Design the drive housing of a helium cold head, 300 a year. Sizes in mm, from where the horizontal motor axis crosses the vertical displacer axis; 90° is rear.

Below, 71: flange 138, register 84 x 5.3, cylinder 70. M6 on 125: threads at 15°, 165°, 195°, 247°, 293°, 345°; screws from below at 67°, 113°; a foreign screw head at 270°.

Rear, 42: motor plate, spigot 78, four diagonal M6 on 136.

Front, 50: cover, O-ring 48 x 2.5, four diagonal M6 on 79. Behind it, a 48 mm valve stator with O-rings either side of its cylinder port, 35.5 forward, and a 47 x 7 bearing, 12 forward.

Top, 58: cap, spigot 58 x 14, four M5 on 70 at 0°, 90°, 180°, 270°.

Inside, a yoke 54 x 46 x 12 with 16 mm corners moves ±12. Its 12 mm rod leaves downward through a seal ring 3 mm high, with an O-ring 14 x 2 round it, then a 20 x 14 bush and its circlip.

Pressure: 27 bar, factor 1.5. Keep it light.

One block carries the seats for motor plate, valve and lower rod, so that crank, valve and rod stay in line. I mill it from 6061-T6 aluminium, which is light. A casting would save chips, but needs a pattern and risks porous walls that leak helium.

The crank case is 78 mm across, because the yoke's corners sweep to 38 mm from the axis. Its thinnest side wall is 18 mm: 2.7 × 39 / 18 = 6 MPa, before the openings add to it. Pressure pushes the motor plate off with 2.7 × π/4 × 78² = 12.9 kN, or 3.2 kN a screw, so the M6 threads are 15 mm deep.

A window of 57 x 15 mm under the cap lets the yoke in from above.

Gas goes from the stator down a 6 mm duct. This comes out 35.5 mm from the axis, at the cylinder's edge, so a slot in the sole leads it inward. Round the duct's mouth a gallery with sloping flanks lets the stator's inner O-ring pass uncut.

The foot has two threads at the rear, for the screws from below, and a notch in front for the foreign screw head.

The model, in FreeCAD:

```python
"""Housing."""

import FreeCAD as App
import Part
from FreeCAD import Vector
from math import cos, radians, sin, tan

PITCH = {3: 0.5, 4: 0.7, 5: 0.8, 6: 1, 8: 1.25}
CLEAR = {3: 3.4, 4: 4.5, 5: 5.5, 6: 6.6}
CIRCLIP_D = 21
CIRCLIP_GROOVE = 1.1
CIRCLIP_LAND = 1.5
COVER_RING = (48, 2.5)
GLAND_DEPTH, GLAND_WIDTH = 0.76, 1.4  # in cords
LEAD_ANGLE = 30
SLIP = 0.06
SEAT = 0.008
NECK_Z = 396
FLANGE_D = 138
FLANGE_PCD = 125
FLANGE_T = 13
SPIGOT_H = 5
FOOT_Z = NECK_Z + FLANGE_T
AXIS_Z, BLOCK_W, WAIST_W, WAIST_Z, FRONT, REAR, TOP = 480, 114, 110, -21, -50, 42, 58
CORNER, BROW, FOOT_T, NOTCH_W = 9, 4, 13, 13
SOLE = FOOT_Z - AXIS_Z
REGISTER_D, CASE_D, CASE_Y, WINDOW = 84, 78, -8, (57, 15, 4.5)
BUSH_D, BUSH_L, RECESS_Z, RECESS_D, ROD_GLAND, ROD_SEAL_W, ROD_PASS = 20, 14, -64, 24, 17.5, 3, 12.6
BUSH_SINK = CIRCLIP_LAND + CIRCLIP_GROOVE
BUSH_Z = RECESS_Z + BUSH_SINK
CAP_PCD = 70
CAP_SPIGOT = 58
CAP_SINK = 14
COVER_PCD = 79
GAS_D = 6
DUCT_END = -22
TAP_DEPTH = {4: 7.5, 5: 12, 6: 15}
VALVE_BEARING = (35, 39, 47, 7)
BEARING_Y = -12
BEARING_PASS = 43.5
ROTOR_Y = -9
ROTOR_L = 15
VALVE_DEPTH = 4
STATOR_D = 48
STATOR_PORT_Z = 11.5
STATOR_Y = ROTOR_Y - ROTOR_L
STATOR_LEAD = 0.8
DUCT_Y, GALLERY_W, GALLERY_SLOPE = STATOR_Y - STATOR_PORT_Z, 9, 14
GALLERY_D = STATOR_D + GALLERY_W * tan(radians(GALLERY_SLOPE))
MOUNT_PCD = 136


def circle(pcd, angles):
    return [(pcd / 2 * cos(radians(a)), pcd / 2 * sin(radians(a))) for a in angles]


SQUARE = range(0, 360, 90)
DIAGONAL = range(45, 360, 90)
FOOT_UNDER_AT = circle(FLANGE_PCD, (67, 113))
FOOT_AT = circle(FLANGE_PCD, (15, 165, 195, 345))
FOOT_BOLT_AT = circle(FLANGE_PCD, (247, 293))
CAP_AT = circle(CAP_PCD, SQUARE)
COVER_AT = circle(COVER_PCD, DIAGONAL)
MOUNT_AT = circle(MOUNT_PCD, DIAGONAL)
FORE = App.Placement(Vector(), App.Rotation(Vector(1, 0, 0), 90))
AFT = App.Placement(Vector(), App.Rotation(Vector(1, 0, 0), -90))


def disc(d, z0, z1, x=0, y=0):
    return Part.makeCylinder(d / 2, abs(z1 - z0), Vector(x, y, min(z0, z1)))


def bore(d, z0, z1, at=((0, 0),)):
    return [disc(d, z0, z1, x, y) for x, y in at]


def tapped(d, z, at):
    """Blind threads down from z, drilled two and a half pitches deeper."""
    depth = TAP_DEPTH[d]
    return bore(d, z - depth, z, at) + bore(d - PITCH[d], z - depth - 2.5 * PITCH[d], z, at)


def turned(*points):
    """Revolves a half section of (diameter, z) points."""
    half = [Vector(d / 2, 0, z) for d, z in points]
    return Part.Face(Part.makePolygon(half + half[:1])).revolve(Vector(), Vector(0, 0, 1), 360)


def lead_in(d, z, size=1):
    height = size / tan(radians(LEAD_ANGLE))
    return [Part.makeCone(d / 2, d / 2 + size, height, Vector(0, 0, z - height))]


def gland(ring):
    """Diameter and depth of the recess for a face seal."""
    return ring[0] + 2 * GLAND_WIDTH * ring[1], GLAND_DEPTH * ring[1]


def bush_seat(z):
    return bore(BUSH_D, z, z + BUSH_SINK + BUSH_L) + bore(CIRCLIP_D, z + CIRCLIP_LAND, z + BUSH_SINK)


def prism(points, direction):
    return Part.Face(Part.makePolygon(points + points[:1])).extrude(direction)


def slot(width, y0, y1, z, height):
    """Upright slot along y, with its end centres at y0 and y1."""
    y0, y1 = min(y0, y1), max(y0, y1)
    r = width / 2
    outline = Part.Wire([
        Part.LineSegment(Vector(r, y0, z), Vector(r, y1, z)).toShape(),
        Part.Arc(Vector(r, y1, z), Vector(0, y1 + r, z), Vector(-r, y1, z)).toShape(),
        Part.LineSegment(Vector(-r, y1, z), Vector(-r, y0, z)).toShape(),
        Part.Arc(Vector(-r, y0, z), Vector(0, y0 - r, z), Vector(r, y0, z)).toShape(),
    ])
    return Part.Face(outline).extrude(Vector(0, 0, height))


def placed(tools, placement):
    return [tool.transformed(placement.toMatrix()) for tool in tools]


shoulder = SOLE + FOOT_T
side = [(WAIST_W / 2, shoulder), (WAIST_W / 2, WAIST_Z), (BLOCK_W / 2, WAIST_Z), (BLOCK_W / 2, TOP - CORNER), (BLOCK_W / 2 - CORNER, TOP)]
outline = side + [(-x, z) for x, z in reversed(side)]
body = prism([Vector(x, REAR, z) for x, z in outline], Vector(0, FRONT - REAR, 0))
for x in (-BLOCK_W / 2, BLOCK_W / 2):
    body = body.cut(prism([Vector(x - CORNER, FRONT, -TOP), Vector(x, FRONT - CORNER, -TOP),
                           Vector(x + CORNER, FRONT, -TOP), Vector(x, FRONT + CORNER, -TOP)], Vector(0, 0, 2 * TOP)))
body = body.cut(prism([Vector(-BLOCK_W / 2, FRONT - BROW, TOP), Vector(-BLOCK_W / 2, FRONT, TOP - BROW),
                       Vector(-BLOCK_W / 2, FRONT + BROW, TOP), Vector(-BLOCK_W / 2, FRONT, TOP + BROW)], Vector(BLOCK_W, 0, 0)))

# Foot, notched in front for the foreign screw head
foot = disc(FLANGE_D, SOLE, shoulder)
foot = foot.cut(slot(NOTCH_W, -FLANGE_PCD / 2 - NOTCH_W, -FLANGE_PCD / 2, SOLE, FOOT_T))
body = body.fuse(foot).fuse(disc(REGISTER_D - SLIP, SOLE - SPIGOT_H, SOLE)).removeSplitter()
body = body.cut(bore(CLEAR[6], SOLE, shoulder, FOOT_AT + FOOT_BOLT_AT) + bore(6, SOLE, shoulder, FOOT_UNDER_AT))

# Crank case
case = bore(CASE_D, CASE_Y, REAR) + lead_in(CASE_D, REAR) + tapped(6, REAR, MOUNT_AT)
body = body.cut(placed(case, AFT))

# Valve chamber and its duct to the cylinder
recess_d, recess_depth = gland(COVER_RING)
chamber = bore(BEARING_PASS, 0, -FRONT)
chamber += bore(VALVE_BEARING[2] - 2 * SEAT, -BEARING_Y, -FRONT)
chamber += bore(STATOR_D, VALVE_BEARING[3] - BEARING_Y, -FRONT)
# the inner O-ring passes the duct's mouth in this gallery, unsqueezed
chamber.append(turned((0, -DUCT_Y - GALLERY_W / 2), (0, -DUCT_Y + GALLERY_W / 2), (STATOR_D, -DUCT_Y + GALLERY_W / 2),
                      (GALLERY_D, -DUCT_Y), (STATOR_D, -DUCT_Y - GALLERY_W / 2)))
chamber += bore(recess_d, -FRONT, -FRONT - recess_depth)
chamber += lead_in(STATOR_D, -FRONT - recess_depth, STATOR_LEAD)
chamber += tapped(6, -FRONT, COVER_AT)
for tool in placed(chamber, FORE):
    body = body.cut(tool)
body = body.removeSplitter()
# the duct's seam is turned clear of the gallery's ridge
duct = disc(GAS_D, SOLE - SPIGOT_H, 0, 0, DUCT_Y).rotated(Vector(0, DUCT_Y, 0), Vector(0, 0, 1), 45)
body = body.cut(duct)
body = body.cut(slot(GAS_D + 1, DUCT_Y, DUCT_END, SOLE - SPIGOT_H, VALVE_DEPTH))

# Rod guide, and the window that the yoke goes in by
guide = bore(RECESS_D, SOLE - SPIGOT_H, RECESS_Z)
guide += bush_seat(RECESS_Z)
guide += bore(ROD_GLAND, BUSH_Z, BUSH_Z + BUSH_L + ROD_SEAL_W + 0.2)
guide += bore(ROD_PASS, BUSH_Z, 0)
guide += bore(CAP_SPIGOT, TOP - CAP_SINK - 0.5, TOP)
guide += lead_in(CAP_SPIGOT, TOP)
length, width, radius = WINDOW
window = Part.makeBox(length, width, TOP, Vector(-length / 2, -width / 2, 0))
guide.append(window.makeFillet(radius, [e for e in window.Edges if e.BoundBox.ZLength > TOP / 2]))
guide += tapped(5, TOP, CAP_AT)
for tool in guide:
    body = body.cut(tool)

result = body.removeSplitter()
Part.show(result)
```
